Pivot pin for the legs and idler gears of a walking toy kit, used eight times in each toy (400,000 a year).

- Datum: the face of the part that holds the pin. For the idler gears this face is the floor of a round well, 7.25 mm wide and 1.2 mm deep, which must take the pin's collar.
- Holding side: a socket 4.5 mm wide at its mouth and 4.4 mm at its end, 5 mm deep, with a ledge behind. Beyond the ledge there is room 5.5 mm wide and 2.1 mm long.
- Running side: a leg or gear 5 mm thick with a 4.75 mm bore. It must stay at least 1.3 mm off the datum, turn freely and not come off by itself.
- Load: up to 17 N across the pin, at the middle of the moving part.
- A child pushes it in by hand, and can pull it out of the socket again without reaching the far end.

Both ends must snap, so the pin is split at both ends and moulded in acetal, which springs back and runs without oil. It parts along its axis, so barbs and splits need no slides.

A collar, 7 mm wide and 1.3 mm thick, rests on the holder and spaces the moving part. The journal is 4.5 mm thick and 5.3 mm long, which gives a 5 mm part 0.3 mm of end play and 0.25 mm in its bore. The split takes 1.2 mm of that width when the load lies along it, so under 17 N the bearing pressure is at most 17 / ((4.5 - 1.2) × 5) = 1.0 MPa, which is low for acetal.

The outer barbs are 5.35 mm wide with square backs, because fingers can pinch them to free the part. The peg's barbs are hidden behind the ledge. They are 4.95 mm wide with backs sloped at 40 degrees, so a firm pull releases them.

The splits are 1.2 mm and 1.6 mm wide. A solid bridge of 1.4 mm between them, at the collar, joins the four prongs.

The model, in FreeCAD:

```python
"""Pin."""

from math import radians, tan

import FreeCAD as App
import Part
from FreeCAD import Vector

SLIGHT = 0.6  # draft of bosses, wells and pockets
SNUG = 0.03  # light interference against rattle, where stops or barbs do the holding
END = 0.15  # how far the peg's core runs past the ledge, into its barbs
PIN_D = 4.5
PEG_D, SOCKET_L, PEG_BARB_W, PEG_BARB_L, PEG_SPLIT_W = 4.4, 5, 4.95, 1.7, 1.6
COLLAR_D, COLLAR_T = 7, 1.3
JOURNAL_L = 5.3
BARB_W, BARB_LAND, BARB_L, BARB_SLOPE = 5.35, 0.5, 2, 22
RELEASE = 40  # a barb that no finger can pinch has a sloping back, and lets go at a firm pull
SPLIT_W, BRIDGE = 1.2, 1.4


def post(d, foot, tip, draft=SLIGHT):
    """A round boss or core of diameter d at its tip, which widens towards its foot."""
    length = abs(tip - foot)
    r = d / 2 + length * tan(radians(draft))
    return Part.makeCone(r, d / 2, length, Vector(0, 0, foot), Vector(0, 0, tip - foot))


def oval(width, thickness, z):
    """The outline of a bar with two flats and round ends, at height z."""
    x, r = (width - thickness) / 2, thickness / 2
    a, b = Vector(-x, -r, z), Vector(x, -r, z)
    c, d = Vector(x, r, z), Vector(-x, r, z)
    return Part.Wire([
        Part.LineSegment(a, b).toShape(),
        Part.Arc(b, Vector(width / 2, 0, z), c).toShape(),
        Part.LineSegment(c, d).toShape(),
        Part.Arc(d, Vector(-width / 2, 0, z), a).toShape(),
    ])


def barb(ledge, side, shank, width, length, sloped):
    """The tip of a pin, from its ledge towards side; its back is square, or sloped to let go."""
    ramp = (width - shank) / 2 / tan(radians(RELEASE)) if sloped else 0
    land = BARB_LAND / 2 if sloped else BARB_LAND
    start = ledge + side * ramp
    end = start + side * land
    inset = (length - ramp - land) * tan(radians(BARB_SLOPE))

    tip = Part.Face(oval(width, shank, start)).extrude(Vector(0, 0, end - start))
    nose = Part.makeLoft([
        oval(width, shank, end),
        oval(width - 2 * inset, shank - 2 * inset, ledge + side * length),
    ], True, True)
    tip = tip.fuse(nose)
    if sloped:
        back = Part.makeLoft([
            oval(shank - 0.2 * tan(radians(RELEASE)), shank - 0.3, ledge - side * 0.1),
            oval(width, shank, start),
        ], True, True)
        tip = tip.fuse(back)
    return tip.removeSplitter()


def slit(root, side, width):
    """The split of a pin, from its round root towards side."""
    r, y = width / 2, -COLLAR_D
    near = root + side * r
    far = root + side * 2 * JOURNAL_L
    a, b = Vector(-r, y, near), Vector(r, y, near)
    c, d = Vector(r, y, far), Vector(-r, y, far)
    outline = Part.Wire([
        Part.Arc(a, Vector(0, y, root), b).toShape(),
        Part.LineSegment(b, c).toShape(),
        Part.LineSegment(c, d).toShape(),
        Part.LineSegment(d, a).toShape(),
    ])
    return Part.Face(outline).extrude(Vector(0, 2 * COLLAR_D, 0))


journal_end = COLLAR_T + JOURNAL_L
pin = Part.makeCylinder(COLLAR_D / 2, COLLAR_T)
pin = pin.fuse(Part.makeCylinder(PIN_D / 2, journal_end)).removeSplitter()
pin = pin.fuse(barb(journal_end, 1, PIN_D, BARB_W, BARB_L, sloped=False)).removeSplitter()
pin = pin.cut(slit(BRIDGE / 2, 1, SPLIT_W))

# The peg
pin = pin.fuse(post(PEG_D, 0, -SOCKET_L - END)).removeSplitter()
pin = pin.fuse(barb(-SOCKET_L, -1, PEG_D + SNUG, PEG_BARB_W, PEG_BARB_L, sloped=True)).removeSplitter()
pin = pin.cut(slit(-BRIDGE / 2, -1, PEG_SPLIT_W))

result = pin.removeSplitter()
Part.show(result)
```
